The upright slide of a small plotter needs a backbone for its rail. Measure from its upper end, centreline and back. The rail is 9 mm wide and 143 long, starts at 11.5 and has M3 screws every 20 from 21.5, reaching 3 mm below it. The screw runs at height 22. Guide blocks 20 mm wide and a table 26 mm wide run inside; outside, the table passes over at height 18. Bearing holders bolt to both ends, 155 mm apart, by M3 screws at ±16.5, height 12.5, with 3 mm dowels at height 4.5. A bracket with a 40.1 mm groove holds the back by M3 screws at 85 and 122, ±16.5. Limit sensors screw to the right side with M3 at 56.5, 63.5, 135 and 142, height 4.2. A crash gives 500 N along the screw and 75 N m of tilt, or 65 of twist. 25 a year.

The rail is only as straight as what it lies on, so this is a stiff steel section with a ground seat. C45 also grows with heat as the rail does. The section is 40 mm wide to fill the bracket's groove and 17 mm high, just under the passing table. Inside it is 27 mm wide, which leaves the table 0.5 mm a side.

The walls are 6.5 mm thick and take the end screws, dowels and sensor threads. At 75 N m their upper edges see about 95 MPa, and 65 N m of twist shears them at about 140. The rail lies in a groove 1.5 mm deep, pushed against one shoulder, with 0.5 mm of play opposite. Below it 3 mm of floor takes the rail's screws. It is milled from stress-relieved bar; the back is ground first, then the seat from it.

The model, in CadQuery:

```python
"""Z channel."""

import cadquery as cq

PITCH = {3: 0.5}
DOWEL_D, DOWEL_L = 3, 10
RAIL_W = 9
RAIL_PITCH = 20
RAIL_START = 11.5
SHOULDER = 1.5
Z_RAIL_PLAY = 0.5

LENGTH, START, WIDTH, WALL = 155, 11, 40, 17
INSIDE, FLOOR = 27, 3
RAIL_LENGTH = 143
DOWELS = [(-16.5, 4.5), (16.5, 4.5)]
END_HOLES = [(-16.5, 12.5), (16.5, 12.5)]
Z_MOUNT_HOLES = [(x, y) for x in (85, 122) for y in (-16.5, 16.5)]

TRAVEL, TABLE = 70, 66
TRIP = 1.5
STOPPER_TRIP = 1
SENSOR_HOLE_Z = 3
SENSOR_LIFT = 1.2
SENSOR_HOLES = (-12, -19)
FLAG_T = 6


def drill(plane, points, d, depth):
    return plane.pushPoints(points).circle(d / 2).extrude(depth)


def tap(plane, points, m, depth):
    """A blind thread; its tap drill runs two pitches further."""
    return drill(plane, points, m, depth).union(
        drill(plane, points, round(m - PITCH[m], 2), depth + 2 * PITCH[m])
    )


def ream(plane, points):
    """A blind H7 hole for half of a dowel."""
    return drill(plane, points, DOWEL_D, DOWEL_L / 2 + 0.5).union(
        drill(plane, points, DOWEL_D - 0.2, DOWEL_L / 2 + 1.2)
    )


def rail_holes():
    return [(RAIL_START + RAIL_PITCH * (k + 0.5), 0) for k in range(RAIL_LENGTH // RAIL_PITCH)]


def sensor_places():
    """The flag on the table's far face enters a beam at each end of the travel."""
    start = START + TABLE
    return start - TRIP, start + TRAVEL + FLAG_T + STOPPER_TRIP


def sensor_holes():
    return [(x + dx, SENSOR_HOLE_Z + SENSOR_LIFT) for x in sensor_places() for dx in SENSOR_HOLES]


bottom = cq.Workplane("XY")
end = cq.Workplane("YZ")
side = cq.Workplane("XZ", origin=(0, WIDTH / 2, 0))

# The same dowels and threads at both ends
end_cuts = ream(end, DOWELS).union(tap(end, END_HOLES, 3, 5))

channel = (
    cq.Workplane("YZ")
    .polyline([
        (-WIDTH / 2, 0),
        (WIDTH / 2, 0),
        (WIDTH / 2, WALL),
        (INSIDE / 2, WALL),
        (INSIDE / 2, FLOOR + SHOULDER),
        (RAIL_W / 2 + Z_RAIL_PLAY, FLOOR + SHOULDER),
        (RAIL_W / 2 + Z_RAIL_PLAY, FLOOR),
        (-RAIL_W / 2, FLOOR),
        (-RAIL_W / 2, FLOOR + SHOULDER),
        (-INSIDE / 2, FLOOR + SHOULDER),
        (-INSIDE / 2, WALL),
        (-WIDTH / 2, WALL),
    ])
    .close()
    .extrude(LENGTH)
    .cut(drill(bottom, rail_holes(), 3, FLOOR))
    .cut(end_cuts)
    .cut(end_cuts.mirror("YZ", (LENGTH / 2, 0, 0)))
    .cut(tap(side, sensor_holes(), 3, 5))
    .cut(tap(bottom, Z_MOUNT_HOLES, 3, 7.5))
)

result = channel
```
